A gripper's moving jaw slides on a pair of these. The jaw reaches far out to one side, so it tries to twist on its guides.

- Frame: two 10 mm end plates, 460 mm apart inside. The first has a seat 3 mm deep and an M10 x 20 screw that passes through 7 mm of plate. The second has an open hole, through which the part is pushed in. It should end flush outside.
- The jaw's carriage runs on PTFE-lined bushes, 30 mm long, with centres 150 mm apart.
- Worst load on each part: clamping puts 1.4 kN sideways on one bush and the same the other way on the other. The two parts lie one above the other, 72 mm apart, and half of a 50 kg carton hangs on the jaw 407 mm to their side. That puts another 1.4 kN sideways on each part, opposite ways on the two. With the widest carton the bushes are 215 and 365 mm from the first plate.
- The surface must suit lined bushes running dry in cardboard dust.
- 120 a year.

Lined bushes want a hard, smooth shaft, and that is sold by the metre. So this is bought hardened and ground bar, 25 mm across, cut to length.

The two side forces from clamping make a couple of 1.4 × 150 = 210 N m, which the end plates balance with about 450 N each over 460 mm. At the first bush the bending is 450 × 0.215 = 97 N m. The carton's weight twists the pair with 245 × 0.407 = 100 N m, so each rod takes 100 / 0.072 = 1.4 kN more. If all of that lay at the first bush, it would add 1.4 × 215 × 245 / 460 = 160 N m there. With 257 N m a 25 mm rod sees 168 MPa. A 16 mm rod would see 640 MPa and bend about six times as far, and the bushes would then bear on their edges.

The length is 3 + 460 + 10 = 473 mm, from the seat's floor to the second plate's outer face. One end has an M10 thread 18 mm deep. The screw uses 13 mm of it. The thread is cut in the soft core, as the hardened skin can't be tapped. Both ends have 1 mm chamfers to enter seat and bushes.

CAD program (build123d, mm):

```python
"""Guide rod."""

from build123d import *

PITCH = {3: 0.5, 4: 0.7, 5: 0.8, 6: 1, 8: 1.25, 10: 1.5, 12: 1.75, 16: 2}
LEAD_IN = 1
PIN_PLAY = 0.02
END_T = 10
GRIP_SPAN = 350
JAW_FLANGE = 35
GRIP_T = 5
JAW_Y = GRIP_SPAN / 2 + GRIP_T
JAW_OPEN, FINGER_GAP = 50, 25  # how far the jaw opens from the carton, and the room for fingers behind the open jaw
FAR_Y = JAW_Y + JAW_FLANGE + JAW_OPEN + FINGER_GAP
FRAME_L = FAR_Y + END_T + JAW_Y
ROD_D, ROD_SEAT, ROD_THREAD = 25, 3, 18
ROD_L = FRAME_L - END_T + ROD_SEAT
UP = (Align.CENTER, Align.CENTER, Align.MIN)
DOWN = (Align.CENTER, Align.CENTER, Align.MAX)
CUT = Mode.SUBTRACT


def on(point, z=(0, 0, 1), x=None):
    """A place with its z axis, and if it matters its x axis, along the given ways."""
    return Location(Plane(origin=point, x_dir=x, z_dir=z))


def tapped(place, d, depth):
    """A blind thread, with the tap drill's run-out below it."""
    core = d - PITCH[d]
    with Locations(place):
        Cylinder(d / 2, depth, align=DOWN, mode=CUT)
        Cylinder(core / 2, depth + 3 * PITCH[d], align=DOWN, mode=CUT)


def below(x, y):
    """A place on the underside of a plate, looking out of it."""
    return on((x, y, 0), (0, 0, -1))


with BuildPart() as p:
    Cylinder((ROD_D - PIN_PLAY) / 2, ROD_L, align=UP)
    chamfer(p.edges().filter_by(GeomType.CIRCLE), LEAD_IN)
    tapped(below(0, 0), 10, ROD_THREAD)

result = p.part
```
